The last lens before the sample in our microscope's condenser needs a holder, which must also keep the iris diaphragm in place above it. Both sit in a barrel that is open at the bottom.

Heights are from the barrel's lower rim. Inside, it has an M56 x 1 thread up to 8, a 57 mm relief up to 11, and then a 50 mm bore. The iris is a ring of 49.9 mm diameter that fills the bore from 34 to a shoulder at 42. It must be pressed against that shoulder.

The lens is 44.9 mm across and 12 thick at its edge, weighs 55 g, and has its flat face down, at 3; the dome rises another 2.8 mm. Keep 42 mm clear for light. Nothing may stand below the rim, since culture vessels are moved about underneath and wiped with ethanol. Order size: 1,000 a year.

One sleeve can do both jobs: hold the lens near the rim and reach up to the iris. I turn it from 6061-T6, so that thread, lens seat and end face run true to each other, and anodise it.

It runs from 0.5 to 34 mm. The M56 part ends at 8, which is 3 mm short of the barrel's step. The sleeve's upper end therefore meets the iris first and clamps it. Above the thread the outside is 49.9 mm, which guides the sleeve in the 50 mm bore.

The inside is 45 mm wide, so the wall is 2.45 mm thick and presses on the iris close to its edge. At the bottom a ledge narrows the opening to 42 mm. The lens is put in from above and bonded there, on a flat rim about 1.15 mm wide outside the ledge's broken corner, so it cannot drop onto a vessel. Its face ends up 3 mm inside the barrel.

Two 2.5 mm holes in the lower face take a pin spanner, so nothing stands out below the rim.

The model, in CadQuery:

```python
"""Condenser cell."""

import cadquery as cq

IRIS_Z = 38
START = 0.5
TOP = IRIS_Z - 4
EDGE = 0.3

# A turned body from START upward
body = (
    cq.Workplane("XY", origin=(0, 0, START))
    .circle(56 / 2)
    .extrude(8 - START)
)
body = body.union(
    cq.Workplane("XY", origin=(0, 0, START)).circle(49.9 / 2).extrude(TOP - START)
)
body = body.cut(
    cq.Workplane("XY", origin=(0, 0, START)).circle(42 / 2).extrude(TOP - START)
)
body = body.cut(
    cq.Workplane("XY", origin=(0, 0, 3)).circle(45 / 2).extrude(TOP - 3)
)

# Outside corners broken: the top rim, the flange and the lip of the bore
body = (
    body.edges("%CIRCLE")
    .filter(lambda e: e.Center().z > TOP - 1 or round(e.radius(), 3) in (56 / 2, 42 / 2))
    .chamfer(EDGE)
)

# Holes that go up from the underside
result = body.cut(
    cq.Workplane("XY", origin=(0, 0, START))
    .pushPoints([(s * 24.5, 0) for s in (1, -1)])
    .circle(2.5 / 2)
    .extrude(3)
)
```
